A camera head on a robot's boom turns about a fixed upright post. Wanted is the bottom of its drive housing, which carries the bearings. Datum: the post's axis, and heights from the post's foot.

- Two 6903 bearings (17 × 30 × 7) sit on the post one above the other, from 14 to 28. The post's shoulder below them is 21 mm across.
- The post's flange, 116 mm across, has its top at 9 and must not be touched.
- A flat gearmotor lies on top, at 28, with M3 screws at x = 18 and -13, y = ±15.
- The housing is a box tube, 90 × 70 mm inside, with its centre at x = 7. Two M4 screws come through each short side at y = ±24, height 20.
- With the boom steep, the head tilts the bearings with about 9 N·m.
- Outdoors.
- One per robot; 25 a year.

One block can hold bearings, motor and housing in line, so I mill it from aluminium 6061 and anodise it. It measures 89.6 × 69.6 mm, 0.2 mm less than the tube on each side, and is 16 mm thick, from height 12 to 28. That keeps it 3 mm above the post's flange.

The bearing seat is 29.99 mm across and 14 mm deep, bored from above in one setting so that both bearings share an axis. Below it a 2 mm lip with a 25 mm hole passes the post's shoulder and catches under the outer rings, so that the head can't lift off. The head's weight reaches the rings through their press fit and the motor that lies on them. The bearings are only 7 mm apart at their centres, so 9 N·m loads each with about 1.3 kN; a seat in solid metal takes this without spreading.

The motor's four M3 threads are blind. The nearest leaves 3.4 mm of wall to the bearing seat. Four M4 threads in the ends, at mid-height, take the housing's screws.

The part in CadQuery (millimetres):

```python
"""Pan floor."""

import cadquery as cq

PITCH = {3: 0.5, 4: 0.7, 5: 0.8, 6: 1.0, 8: 1.25}
SEAT_PRESS = 0.01
PAN_BOX, PAN_WALL, PAN_MID, PAN_Z, PAN_FLOOR = (100, 80), 5, 7, (12, 102), 16
FORWARD = (1, 0, 0)
LEFT = (0, 1, 0)
UP = (0, 0, 1)
SIDES = (1, -1)


def on(x, y, z, out=UP):
    """A place whose Z points out of a face."""
    return cq.Plane((x, y, z), LEFT if out[0] else FORWARD, out).location


PAN_FLOOR_SCREWS = [
    on(PAN_MID + way * (PAN_BOX[0] / 2 - PAN_WALL), y, PAN_Z[0] + PAN_FLOOR / 2, (way, 0, 0))
    for way in SIDES
    for y in (-24, 24)
]
FLAT_MOTOR_HOLES = [(18, -15), (18, 15), (-13, -15), (-13, 15)]


def tap(body, d, depth, places):
    """A blind thread; its core hole runs three pitches further and ends in the drill's point."""
    core, deep = d - PITCH[d], depth + 3 * PITCH[d]
    hole = (
        cq.Workplane("XZ")
        .polyline([
            (0, 0),
            (d / 2, 0),
            (d / 2, -depth),
            (core / 2, -depth),
            (core / 2, -deep),
            (0, -deep - 0.3 * core),
        ])
        .close()
        .revolve(360, (0, 0), (0, 1))
        .val()
    )
    for place in places:
        body = body.cut(cq.Workplane(obj=hole.moved(place)))
    return body


length, width, top = PAN_BOX[0] - 2 * PAN_WALL - 0.4, PAN_BOX[1] - 2 * PAN_WALL - 0.4, PAN_Z[0] + PAN_FLOOR
floor = (
    cq.Workplane("XY", origin=(PAN_MID, 0, PAN_Z[0]))
    .box(length, width, PAN_FLOOR, centered=(True, True, False))
    .edges("|Z")
    .fillet(4)
    .faces(">Z")
    .workplane(origin=(0, 0, top))
    .cboreHole(25, 30 - SEAT_PRESS, 14)
)
floor = tap(floor, 3, 9, [on(x, y, top) for x, y in FLAT_MOTOR_HOLES])
floor = tap(floor, 4, 9, PAN_FLOOR_SCREWS)

result = floor
```
